We need a cover for the side of a robot's wrist fork, over the plugs and leads of the last motor. A dealer takes it off to change them, so it should come away with a hex key and go back many times.

The wrist's bend axis is the origin, with z along the fork. The fork's flat face is 94 mm wide at its root, z = −138, and ends in a 43 mm radius round the axis. It has M3 threads, 7 mm deep, at x ±40, z −131, and at x ±18, z 32. Leads, plugs and the end of the bend motor stand up to 10 mm off the face. The leads lie in a tray 6.5 mm high, which comes within 2.8 mm of the face's edge at the root and about 4 mm elsewhere. The forearm's end turns past at z = −139.5, and its seal, 92 mm across, stands 1 mm proud of it, so nothing may reach z = −138.5.

The arm is used indoors and needs IP40, which allows no gap of 1 mm. The cover bears no load apart from knocks, and should match the painted castings beside it. We build 1,500 arms a year, each with one.

This is a thin shell, open on one side, with four bosses and a visible surface. At 1,500 a year that suits pressure die casting. A380 fills thin walls well, and takes the same paint as the castings beside it.

The wall is 2.5 mm, which clears the tray by 0.2 mm at the root, so it can't be thicker there. The outside carries on the fork's shape and is slightly crowned, about 14.5 mm high in the middle, which leaves about 12 mm inside for the plugs. At the root a 2.5 mm wall closes the end at z = −138, 0.5 mm clear of the turning forearm's seal. The rim lies flat on the fork all round, so no 1 mm gap is left.

The screws sit in 6 mm counterbores with 2.5 mm of metal under the head, so M3 × 8 screws engage 5.5 mm. Each boss joins the nearest wall, which helps the metal flow and keeps the middle free for the leads. The end wall leans by 1.5° and the bosses by 1°, so that the casting leaves the die.

The model, in CadQuery:

```python
"""Fork cable cover."""

import math
import cadquery as cq

# z, half width, full, inset, crease, crown
FORK_ROWS = [(-144, 50, 48, 7, 54, 4), (-70, 49, 48, 8, 54, 4), (0, 47, 47, 9, 54, 4)]
CREASE, FULLNESS = 0.12, 0.875  # the blend at a crease as a share of its flanks; the weight that makes a flank an arc
KNOTS = [0, 0, 0, 1, 1 + CREASE, 2 + CREASE, 2 + 2 * CREASE, *[3 + 2 * CREASE] * 3]
FORK_ROOT = -138
FORK_COVER_Y = -44
FORK_COVER_SCREWS = [(-40, -131, 270), (40, -131, 270), (-18, 32, 120), (18, 32, 60)]
CLEARANCE, COUNTERBORE = 3.4, 6
COVER_WALL, COVER_SEAT = 2.5, 2.5


def grown(points, by):
    """The inner corners of an anticlockwise line, moved outward."""
    out = []
    for a, b, c in zip(points, points[1:], points[2:]):
        u = cq.Vector(b[0] - a[0], b[1] - a[1]).normalized()
        v = cq.Vector(c[0] - b[0], c[1] - b[1]).normalized()
        shift = (u + v).cross(cq.Vector(0, 0, 1)) * (by / (1 + u.dot(v)))
        out.append((b[0] + shift.x, b[1] + shift.y))
    return out


def eased(rows, step):
    """Rows at even steps, on curves that pass through the given ones and don't overshoot them."""
    rates = [[(v - u) / (b[0] - a[0]) for u, v in zip(a, b)] for a, b in zip(rows, rows[1:])]
    end = [1, 0, 0, 0, 0, 0]
    slopes = [end, *([2 * p * q / (p + q) if p * q > 0 else 0 for p, q in zip(a, b)] for a, b in zip(rates, rates[1:])), end]
    count = round((rows[-1][0] - rows[0][0]) / step)
    for i in range(count + 1):
        z = rows[0][0] + (rows[-1][0] - rows[0][0]) * i / count
        k = max(n for n in range(len(rates)) if rows[n][0] <= z)
        h = rows[k + 1][0] - rows[k][0]
        t = (z - rows[k][0]) / h
        yield [(1 + 2 * t) * (1 - t) ** 2 * a + t * (1 - t) ** 2 * h * p + t * t * (3 - 2 * t) * b + t * t * (t - 1) * h * q
               for a, b, p, q in zip(rows[k], rows[k + 1], slopes[k], slopes[k + 1])]


def curve_point(poles, t):
    """A point of the weighted quadratic curve that the poles draw over KNOTS."""
    def mix(p, q, i, j):
        s = (t - KNOTS[i]) / (KNOTS[j] - KNOTS[i])
        return [(1 - s) * m + s * n for m, n in zip(p, q)]

    weighted = [(x * w, y * w, w) for (x, y), w in zip(poles, [1, FULLNESS] * 3 + [1])]
    k = max(n for n in range(2, 7) if KNOTS[n] <= t)
    a, b, c = weighted[k - 2:k + 1]
    x, y, w = mix(mix(a, b, k - 1, k + 1), mix(b, c, k, k + 2), k, k + 1)
    return x / w, y / w


def fork_skin(wall=0, fine=16):
    """The front half of the fork lofted through its rows, or with wall the room in it. Its upper end is the last section revolved."""
    # the points lie closer together toward the creases
    steps = [0.0] + [a + (b - a) * (1 - math.cos(math.pi * i / fine)) / 2
                     for a, b in zip(KNOTS[2:7], KNOTS[3:8]) for i in range(1, fine + 1)]
    wires = []
    for z, w, full, inset, crease, crown in eased(FORK_ROWS, 36):
        apex = crease + crown * (1 + 1 / FULLNESS)
        half = [(w, 0), (w, full), (w - inset, crease), (0, apex), (inset - w, crease), (-w, full), (-w, 0)]
        poles = [(w - wall, 0), *grown(half, -wall), (wall - w, 0)]
        points = [curve_point(poles, t) for t in steps]
        wires.append(
            cq.Workplane("XY", origin=(0, 0, z))
            .spline([(-x, -y) for x, y in points], parameters=steps)
            .close()
            .val()
        )
    limb = cq.Solid.makeLoft(wires)
    side = cq.Solid.makeBox(100, 200, 2, cq.Vector(0, -100, -1))
    front = cq.Face.makeFromWires(wires[-1]).intersect(side).Faces()[0]
    round_end = cq.Solid.revolve(front, 180, cq.Vector(0, 0, 0), cq.Vector(0, -1, 0))
    return cq.Workplane(obj=limb).union(cq.Workplane(obj=round_end))


def block(z0, z1, start, end, draft):
    """A wide block drawn from one y to another; it narrows toward its end."""
    shrink = (start - end) * math.tan(math.radians(draft))
    return (
        cq.Workplane("XZ", origin=(0, start, (z0 + z1) / 2))
        .rect(200, z1 - z0)
        .workplane(offset=start - end)
        .rect(200 - 2 * shrink, z1 - z0 - 2 * shrink)
        .loft(ruled=True)
    )


def lug_outline(y, h, reach):
    return (
        cq.Workplane("XZ", origin=(0, y, 0))
        .moveTo(reach, -h)
        .lineTo(reach, h)
        .lineTo(-0.5, h)
        .tangentArcPoint((-h, 0.5), relative=False)
        .lineTo(-h, -0.5)
        .tangentArcPoint((-0.5, -h), relative=False)
        .close()
        .val()
    )


def lugs(spots, d, start, end, draft, reach=24):
    """Screw bosses along y, each tied to the wall that lies in its direction."""
    grow = (start - end) * math.tan(math.radians(draft))
    boss = cq.Workplane(obj=cq.Solid.makeLoft(
        [lug_outline(start, d / 2, reach), lug_outline(end, d / 2 + grow, reach + grow)], True))
    return [boss.rotate((0, 0, 0), (0, 1, 0), -angle).translate((x, 0, z)) for x, z, angle in spots]


def less(body, *tools):
    """The largest solid that is left when the tools are taken away one by one."""
    for tool in tools:
        body = body.cut(tool)
        body = body.newObject([max(body.solids().vals(), key=lambda s: s.BoundingBox().DiagonalLength)])
    return body


y = FORK_COVER_Y
head, hole = COUNTERBORE / 2, CLEARANCE / 2

# the outside, with a counterbored hole at each screw
well = (
    cq.Workplane("XY")
    .polyline([(0, y + 1), (hole, y + 1), (hole + 0.1, y - COVER_SEAT), (head, y - COVER_SEAT), (head + 0.7, y - 40), (0, y - 40)])
    .close()
    .revolve(360, (0, 0, 0), (0, 1, 0))
)
outside = less(
    fork_skin().intersect(block(FORK_ROOT, 100, y, -70, 1.5)),
    *(well.translate((x, 0, z)) for x, z, _ in FORK_COVER_SCREWS),
)

# the hollow, which leaves the bosses and the end wall
room = cq.Workplane("XY").box(200, 100, 400, centered=(True, False, True)).translate((0, y + 1 - 100, 0))
end_wall = block(-200, FORK_ROOT + COVER_WALL, y + 2, -70, -1.5)
hollow = less(
    fork_skin(COVER_WALL).intersect(room),
    *lugs(FORK_COVER_SCREWS, 2 * head + 3.5, y + 2, y - 40, 1),
    end_wall,
)

result = outside.cut(hollow)
```
